We need 1,000 a year of the plate that closes the back of a vacuum pump's second chamber, carries its rotor and locates the pump stack in the oil case.

Datum: chamber centre and the plate's chamber face; angles anticlockwise from the right, seen from the chamber.

- Chamber: 46 mm bore in an 80 mm ring, held by two M3 screws at radius 35.5 mm, 75° and 255°, reaching 5 mm in.
- Rotor: axis 4 mm left, body 37.9 mm, journal 19.96 mm by 12 mm long. Side load 1 bar × 37.9 × 9 mm = 34 N at 1,400 rpm.
- Two 5 mm dowels, radius 35 mm, 105° and 340°, which line up two further plates.
- Three M5 screws, radius 35 mm, 55°, 175° and 295°, pulling the stack against the case.
- Case: 30 mm bore on the rotor axis. A lip seal starts 3.3 mm inside it.

The plate stands in oil. Bearing, lip seal and chamber all need feeding from that bath, the chamber only sparingly. Cold starts are at 10 °C.

Cast iron can be the bearing itself. Even if one journal took the whole 34 N, the pressure would be 34 / (20 × 11.5) = 0.15 MPa, so no bush is needed. The plate is turned and milled, and its chamber face is ground, because that face seals the rotor's end.

A spigot 29.96 mm in diameter and 3 mm long enters the case bore. It sits on the rotor axis, not the chamber's, so shaft and lip seal share a centre. The dowel holes are 4.99 mm, a press fit, so the pins stay here while the other plates slip over them.

Oil takes three ways:

- A 3 mm hole rises from the bottom edge to the bearing.
- Another ends in a 0.5 mm jet, which meters oil into the chamber clear of the rotor's edge.
- Two grooves in the back run on into the spigot's side, one to feed the lip seal and one to vent it.

A pocket 30 mm wide and 0.5 mm deep round the bearing cuts cold-oil drag. It leaves almost 4 mm of sealing face under the rotor's rim.

The model, in FreeCAD:

```python
"""Rear plate. The origin is the chamber's centre on the back face; the chamber face is up, at z = 10."""

from math import cos, radians, sin
import FreeCAD as App
import Part
from FreeCAD import Vector


def polar(r, angle):
    return (r * cos(radians(angle)), r * sin(radians(angle)))


CLEAR = {3: 3.4, 4: 4.5, 5: 5.5, 8: 9}
DISC_D = 80
OFFSET = 4
END_T = 10
JOURNAL_D = 20
POCKET_D, POCKET_DEPTH = 30, 0.5  # oil pocket at the bearing's mouth: it clears the shoulder's fillet and eases a cold start
TIE_R = 35
TIE_ANGLES = (55, 175, 295)
TIES = [polar(TIE_R, a) for a in TIE_ANGLES]
DOWELS = [polar(TIE_R, a) for a in (105, 340)]
DOWEL_D = 5
DOWEL_TIGHT = DOWEL_D - 0.01
STATOR_SCREWS = [polar(35.5, a) for a in (75, 255)]  # they hold the chamber's ring once its sealing gap to the rotor is set on a shim
STATOR_THREAD = 6
JET_R, JET_ANGLE, JET_D, OIL_D = 20.5, -80, 0.5, 3
SEAL_WAY_W, SEAL_WAY_DEPTH, SEAL_WAY_R = 4, 1.5, 13.5  # oil way and vent of the lip seal
SEAL_D = 30
SPIGOT_D, SPIGOT_L = SEAL_D - 0.04, 3


def holes(places, d, z, depth):
    """Cylinders that go down from z, to be cut away."""
    return [Part.makeCylinder(d / 2, depth, Vector(x, y, z - depth)) for x, y in places]


ROTOR_AXIS = [(-OFFSET, 0)]


def disc(thickness, dowel_hole):
    """The plate's blank: outside, M5 screw holes and dowel holes."""
    layer = Part.makeCylinder(DISC_D / 2, thickness)
    layer = layer.cut(holes(TIES, CLEAR[5], thickness, thickness))
    return layer.cut(holes(DOWELS, dowel_hole, thickness, thickness))


def seal_way(side):
    """Round-ended slot from the seal out past the rim, on the side of y given by the sign."""
    z = -SPIGOT_L
    left, right = -OFFSET - SEAL_WAY_W / 2, -OFFSET + SEAL_WAY_W / 2
    inner, outer = side * SEAL_WAY_R, side * (DISC_D / 2 + 1)
    a, b = Vector(left, inner, z), Vector(right, inner, z)
    tip = Vector(-OFFSET, side * (SEAL_WAY_R - SEAL_WAY_W / 2), z)
    c, d = Vector(right, outer, z), Vector(left, outer, z)
    outline = Part.Wire([
        Part.Arc(a, tip, b).toShape(),
        Part.LineSegment(b, c).toShape(),
        Part.LineSegment(c, d).toShape(),
        Part.LineSegment(d, a).toShape(),
    ])
    return Part.Face(outline).extrude(Vector(0, 0, SPIGOT_L + SEAL_WAY_DEPTH))


OIL_WAY_L = (DISC_D - JOURNAL_D) / 2 + 1
# mouth, direction and depth
OIL_FEEDS = [
    (Vector(-OFFSET, -DISC_D / 2, END_T / 2), Vector(0, 1, 0), OIL_WAY_L),
    (Vector(*polar(DISC_D / 2, JET_ANGLE), END_T / 2), Vector(*polar(-1, JET_ANGLE), 0), DISC_D / 2 - JET_R + 1),
]

plate = disc(END_T, DOWEL_TIGHT)
spigot = Part.makeCylinder(SPIGOT_D / 2, SPIGOT_L, Vector(-OFFSET, 0, -SPIGOT_L))
plate = plate.fuse(spigot).removeSplitter()
plate = plate.cut(holes(ROTOR_AXIS, JOURNAL_D, END_T, END_T + SPIGOT_L))
plate = plate.cut(holes(ROTOR_AXIS, POCKET_D, END_T, POCKET_DEPTH))
plate = plate.cut(holes(STATOR_SCREWS, 3, END_T, STATOR_THREAD))
for side in (-1, 1):
    plate = plate.cut(seal_way(side))
for mouth, direction, depth in OIL_FEEDS:  # oil from the bath to the bearing and to the jet
    plate = plate.cut(Part.makeCylinder(OIL_D / 2, depth, mouth, direction))
plate = plate.cut(holes([polar(JET_R, JET_ANGLE)], JET_D, END_T, END_T / 2))

result = plate.removeSplitter()
Part.show(result)
```
